This is the fixed axle of a conveyor roller that turns on two 6001 ball bearings (12 x 28 x 8 mm). The rails on both sides are 3 mm steel, with inner faces 410 mm apart and a 9 mm hole for each end. From the left rail's inner face, the bearings lie at 47 to 55 mm and at 387 to 395 mm, each pressed into an end piece of the roller. The right end piece, with its bearing, is pressed into the roller's tube only once the axle is in. Chains run between the left rail and the first bearing, which therefore carries up to 350 N. The roller must not wander sideways by more than half a millimetre. A mechanic has to be able to lift the whole roller out upward, without spreading the rails. With ten in each vehicle, 1,000 are needed a year.

To lift out between fixed rails, the axle can't reach into them. It is 409.5 mm long, give or take 0.2 mm, and has an M8 thread 16 mm deep in each end for a screw through the rail. At a full 410 mm it would have no play at all, so a slightly long axle or the paint on the rails would jam it. The half millimetre is taken off at the right end, and at least 0.3 mm of it is left for the paint and the rails; the screws then draw the rails up to the axle. The other rollers between the same rails hold them drawn in, so before lifting one out the mechanic slackens the others' screws by a turn, and the rails spring back.

The inner rings stand still, so they can slide onto 11.99 mm ends. Between the bearings the axle is 14 mm thick, and its two shoulders keep the roller in place. They lie 55 mm from the left end and 22.8 mm from the right. That makes the thick part 331.7 mm long between bearings 332 mm apart, so the roller has 0.3 mm of float and the bearings are never squeezed.

The worst bending is at the left bearing: 350 × 51 × 358.5 / 409.5 = 15.6 N m if the ends are taken as hinged. On 12 mm that is 92 MPa, which free-cutting steel carries easily. At this number its quick turning and tapping count for more than strength.

The model, in OpenSCAD:

```openscad
// Roller axle.

$fn = 96;

PITCH = 1.25;  // M8
LEAD_IN = 0.5;
TUBE_FROM = -168;
TUBE_TO = 200;
CUP_L = 18;
BEARING_BORE = 12;
BEARING_W = 8;
AXLE_D = 14;
AXLE_THREAD = [8, 16];
END_FLOAT = 0.3;
RAIL_IN = 205;
RAIL_PLAY = 0.5;  // lets the axle lift out between the rails; length +-0.2
eps = 0.01;

BEARING_X = [TUBE_FROM + CUP_L - BEARING_W, TUBE_TO - CUP_L];
AXLE_L = 2 * RAIL_IN - RAIL_PLAY;
AXLE_ENDS = [RAIL_IN + BEARING_X[0] + BEARING_W, AXLE_L - RAIL_IN - BEARING_X[1] + END_FLOAT];

// Revolves a half section of [diameter, z] about Z.
module turned(profile) {
    rotate_extrude()
        polygon([for (p = profile) [p[0] / 2, p[1]]]);
}

// A tapped hole on the axis, upwards from z = 0, with its deeper core hole.
module blind_thread(d, depth) {
    core_d = round(10 * (d - PITCH + 0.01)) / 10;
    translate([0, 0, -eps]) {
        cylinder(d = d, h = depth + eps);
        cylinder(d = core_d, h = depth + 3 * PITCH + eps);
    }
}

// The half section from an end to its shoulder. The inner rings stand still, so they slide on.
function axle_end(length, d = BEARING_BORE - 0.01) =  // g6
    [[d - 2 * LEAD_IN, 0], [d, LEAD_IN], [d, length], [AXLE_D, length]];

difference() {
    turned(concat(
        [[0, 0]],
        axle_end(AXLE_ENDS[0]),
        [for (i = [3:-1:0]) let (p = axle_end(AXLE_ENDS[1])[i]) [p[0], AXLE_L - p[1]]],
        [[0, AXLE_L]]
    ));
    blind_thread(AXLE_THREAD[0], AXLE_THREAD[1]);
    translate([0, 0, AXLE_L])
        mirror([0, 0, 1])
            blind_thread(AXLE_THREAD[0], AXLE_THREAD[1]);
}
```
